A rescue robot's levelled laser scanner, about 0.5 kg with its mount, needs a base above the deck and a covered way down for its leads; two are needed a year. From a datum on the deck's top below the mount's centre, four M3 standoffs 72 mm high stand at ±24 mm both ways, the deck is 4 mm thick with a 31.9 mm hole 10 mm aft, and a mast's near side is 81 mm aft. The mount's foot is 58 mm square with rounded corners, is screwed down through four holes above the standoffs, and lets leads through 12 mm holes at 22 mm aft and at 5 mm to the right of the centre, seen facing forward.

The standoffs can carry the weight, so the part needs only a platform for the foot and a pipe for the leads. I join both in one print, which leaves no seam for a lead to catch on.

The platform is a disc 84 mm across and 7 mm thick. That covers the foot's corners and stays well short of the mast. Its four 3.4 mm holes let the foot's screws reach the standoffs and clamp the disc between.

The hollow post stands 10 mm aft, over the deck's hole. It widens from 34 to 40 mm outside, and its bore from 26.5 to 35 mm, so that both 12 mm lead holes open into it at the top. A 31.5 mm spigot, as long as the deck is thick, locates the foot of the post.

PA12 powder printing makes the tapered bore under a closed top without a core or a mould.

The part in CadQuery (millimetres):

```python
"""Tower. A hollow post for the scanner's leads, under a round platform. Its spigot stands in the deck."""

import cadquery as cq

DECK_T = 4
POST_OFFSET = -10
POST_D = 38
TOWER_H = 72
PLATFORM = (84, 7)
TOWER_SCREW = 24
LEAD_HOLE = 22
TOWER_SPIGOT_D = 31.5
SMALL_SERVO = dict(h=28, rise=2.5)
FORK_PLAY = 0.5
SMALL_GAP = SMALL_SERVO["h"] + SMALL_SERVO["rise"] + FORK_PLAY
CLEARANCE = {2: 2.4, 2.5: 2.9, 3: 3.4, 4: 4.5, 5: 5.5, 6: 6.6, 8: 9}
SERVO_LEAD_X = SMALL_GAP / 2 - SMALL_SERVO["rise"] - 18


def post(points):
    """A round piece about the post's axis, from its half section (r, z)."""
    return cq.Workplane("XZ", origin=(POST_OFFSET, 0, 0)).polyline(points).close().revolve(360, (0, 0, 0), (0, 1, 0))


d, t = PLATFORM
spigot_r = TOWER_SPIGOT_D / 2
bore_r = spigot_r - 2.5

platform = cq.Workplane("XY", origin=(0, 0, TOWER_H)).circle(d / 2).extrude(t).edges("%CIRCLE").chamfer(1)
outside = post([(0, -DECK_T), (spigot_r, -DECK_T), (spigot_r, 0), (POST_D / 2 - 2, 0), (POST_D / 2 + 1, TOWER_H), (0, TOWER_H)])
bore = post([(0, -DECK_T), (bore_r, -DECK_T), (bore_r, 0), (POST_D / 2 - 1.5, TOWER_H), (0, TOWER_H)])

screw_holes = (
    cq.Workplane("XY", origin=(0, 0, TOWER_H))
    .rarray(2 * TOWER_SCREW, 2 * TOWER_SCREW, 2, 2)
    .circle(CLEARANCE[3] / 2)
    .extrude(t)
)
lead_holes = (
    cq.Workplane("XY", origin=(0, 0, TOWER_H - 1))
    .pushPoints([(-LEAD_HOLE, 0), (0, SERVO_LEAD_X)])
    .circle(12 / 2)
    .extrude(t + 1)
)

result = outside.union(platform).cut(bore).cut(screw_holes).cut(lead_holes)
```
